- Job: couple a carriage to the toothed belt that drives it, and carry the clamp of its moving ribbon cable.
- Datum: the carriage's rear face is y 0; its two M3 threads are at x -6 and 7, z 0.
- The belt runs along x, 10 mm wide, centred on y 42. It is to lie on a plane at z -10.6.
- A toothed clamp plate, 16 × 24 mm, presses it down from above. Its two M3 screws stand at x 5, y 33.5 and 50.5.
- The ribbon's adhesive clamp needs a flat underside of 14 × 28 mm, centred on x -5, y 18.
- At the ends of travel the belt's wheels come close: the idler, 15 mm across, reaches to x -4.5 from the left, the pulley, 16 mm across, to x 15 from the right. Their axles are at z -4, so both hang below the belt's plane, from y 35.5 on.
- Drive force: up to 60 N along x, either way.
- Dry interior of a laboratory instrument.
- Quantity: 300 a year.

Two flat faces at right angles do the whole job, so one bend in 2 mm steel is enough. It is laser-cut, folded and blackened.

The upright flange takes the two carriage screws. The shelf starts 25 mm wide, which covers the ribbon clamp's full area below. Beyond y 32 it narrows to 16 mm, the width of the belt clamp, and ends at y 54. The narrow part lies 6.6 mm below the wheels' axles and stays 3.7 mm clear of the idler and 4 mm clear of the pulley.

Belt force bends the shelf in its own plane, where it is stiff: 60 N × 40 mm over a section modulus of 2 × 25² / 6 = 208 mm³ gives 12 MPa at the root. At the flange the moment is 60 × 42 = 2,520 N mm. Each screw is 19 mm from the opposite edge, so it sees about 133 N, light for M3. The same moment twists the flange between bend and screws, and there the part is weakest: 3 × 2,520 / (25 × 2²) = 76 MPa of shear, equal to about 130 MPa in tension. Soft DC01 sheet yields at 140 MPa or more, so the flange holds at peak force, but with little to spare.

The clamp screws thread straight into the shelf. Its 2 mm give four turns, and no nuts hang below.

The part in CadQuery (millimetres):

```python
"""Belt bracket. The carriage's rear face is at y 58 here and its two threads are at z -44; the brief counts both from 0."""

import cadquery as cq

CLEAR = {2: 2.4, 2.5: 2.9, 3: 3.4, 4: 4.5, 5: 5.5}  # ISO 273 medium
BRACKET_T, BRACKET_R = 2, 2  # sheet thickness and inside bend radius
SIDES = (-1, 1)
HOUSING_Z = 72
BELT_BACK = 0.6
PULLEY_R = 6.1
BELT_OUT = PULLEY_R + BELT_BACK
SQUEEZE = 0.1
X_BELT_Y = 100
X_BELT_Z = 136
RIBBON_Y = 76
CLIP_SIZE = (28, 14, 4.5)
ARM_CLIP_X = -5
ARM_Z = 256
ARM_ABOVE = ARM_Z - HOUSING_Z
CARRIAGE_Y = (24, 58)
X_BRACKET_SCREWS = ((-6, -44), (7, -44))
X_CLAMP_X = 5
X_CLAMP_W = 16
X_CLAMP_L = 24
X_CLAMP_SPAN = 17
X_CLAMP_Z = X_BELT_Z - ARM_ABOVE - BELT_OUT + SQUEEZE


def about(middle, size):
    return middle - size / 2, middle + size / 2


t, rear, low = BRACKET_T, CARRIAGE_Y[1], X_CLAMP_Z - BRACKET_T
left, screw_z = ARM_CLIP_X - CLIP_SIZE[1] / 2, X_BRACKET_SCREWS[0][1]
x0, x1 = about(X_CLAMP_X, X_CLAMP_W)
step, end = RIBBON_Y + CLIP_SIZE[0] / 2, X_BELT_Y + X_CLAMP_L / 2
top, r_in, r_out = screw_z + 6, BRACKET_R, BRACKET_R + t

# The bent sheet, drawn in (y, z)
angle = (
    cq.Workplane("YZ", origin=(left, 0, 0))
    .moveTo(rear, top)
    .lineTo(rear, low + r_out)
    .tangentArcPoint((r_out, -r_out))
    .lineTo(rear + 10, low)
    .lineTo(rear + 10, low + t)
    .lineTo(rear + t + r_in, low + t)
    .tangentArcPoint((-r_in, r_in))
    .lineTo(rear + t, top)
    .close()
    .extrude(x1 - left)
)

# The stepped plate, rounded at all corners but those at the bend
plate = (
    cq.Workplane("XY", origin=(0, 0, low))
    .polyline([(left, rear + 6), (x1, rear + 6), (x1, end), (x0, end), (x0, step), (left, step)])
    .close()
    .extrude(t)
    .edges("|Z")
    .edges("not <Y")
    .fillet(2)
)

screw_holes = (
    cq.Workplane("XZ", origin=(0, rear, 0))
    .pushPoints(X_BRACKET_SCREWS)
    .circle(CLEAR[3] / 2)
    .extrude(-t)
)
clamp_holes = (
    cq.Workplane("XY", origin=(0, 0, low))
    .pushPoints([(X_CLAMP_X, X_BELT_Y + s * X_CLAMP_SPAN / 2) for s in SIDES])
    .circle(3 / 2)
    .extrude(t)
)

result = angle.union(plate).cut(screw_holes).cut(clamp_holes)
```
